At the mouth of a telescopic camera arm, a sliding tube 76 mm wide with 4 mm side walls rests on one cross roller. Measure from the roller's centre. Its axis lies 22 mm below the tube. Two 6900 bearings (10 mm bore, 6 mm wide) sit in seats that run from 52.5 to 60 mm out on each side, and must be free to float there by 0.75 mm either way. Each seat has a 17.5 mm hole through its floor, which starts 48 mm out, and a 3 mm cap over its outer end with a 15 mm hole; the roller's ends may come flush with the caps, 63 mm out. A fixed bracket, 36 mm wide, straddles the middle of the roller with an arch 18 mm wide whose crown is 8 mm above the axis. The tube presses down with 1.3 kN at full reach. Rain and grit get in. One goes into each crane, 150 a year.

The load should enter under the tube's side walls, not its thin floor. So the roller has two lands, 44 mm across and 14 mm wide, whose outer edges lie 37 mm from the centre, just inside the tube's flanks. Between them a 14 mm waist passes under the bracket's arch, with 1 mm free above and 2 mm at each side. The lands stay 5 mm clear of the bracket.

I turn it in one piece from 303 stainless bar, which needs no plating that would wear off. Shoulders at 53.25 mm set the bearings in the middle of their float. The weakest section is the 13 mm neck beside a land: 650 N × 19.25 mm / 216 mm³ = 58 N/mm². The second journal is cut with the lands held in soft jaws, to keep both ends true.

The part in FreeCAD (millimetres):

```python
"""Outer roller."""

import FreeCAD as App
import Part
from FreeCAD import Vector

BEARINGS = {"6900": (10, 13.8, 22, 6), "6000": (10, 15.1, 26, 8), "6001": (12, 17.1, 28, 8), "6005": (25, 32, 47, 12), "32008": (40, 52, 68, 19)}  # bore, inner ring, outside, width
LEAD = 0.5
JOURNAL_FIT = 0.01
OUTER = (96, 116, 4, 4)
MIDDLE = (76, 96, 3, 4)
PLATE_T = 12
OUTER_MOUTH = dict(tube=OUTER, slides=MIDDLE, x=-586, length=50, top=50, roller=44, low=-52)
ROLLER_LAND = 14
ROLLER_WAIST = 14
ROLLER_FLOAT = 0.75  # of each load roller bearing, either way in its seat, for the extrusion's width
ROLLER_CAP_T = 3


def turned(corners):
    """Revolves a profile of (radius, height) or (radius, height, chamfer)."""
    points = [Vector(c[0], 0, c[1]) for c in corners]
    path = []
    for k, (here, corner) in enumerate(zip(points, corners)):
        if len(corner) > 2:
            for other in (points[k - 1], points[(k + 1) % len(points)]):
                path.append(here + (other - here).normalize() * corner[2])
        else:
            path.append(here)
    face = Part.Face(Part.makePolygon(path + path[:1]))
    return face.revolve(Vector(0, 0, 0), Vector(0, 0, 1), 360)


ROLLER_BORE, _, _, ROLLER_WIDTH = BEARINGS["6900"]


def load_roller(mouth):
    """Its two lands run under the side walls of the sliding tube."""
    r, edge = mouth["roller"] / 2, mouth["slides"][0] / 2 - 1
    shoulder = mouth["tube"][0] / 2 + PLATE_T - ROLLER_WIDTH - ROLLER_FLOAT
    end, journal = shoulder + ROLLER_WIDTH + ROLLER_FLOAT + ROLLER_CAP_T, (ROLLER_BORE + JOURNAL_FIT) / 2
    half = [
        (ROLLER_WAIST / 2, edge - ROLLER_LAND),
        (r, edge - ROLLER_LAND, LEAD),
        (r, edge, LEAD),
        (6.5, edge),
        (6.5, shoulder),
        (journal, shoulder),
        (journal, end, LEAD),
        (0, end),
    ]
    return turned(half + [(c[0], -c[1], *c[2:]) for c in half[::-1]])


result = load_roller(OUTER_MOUTH)
Part.show(result)
```
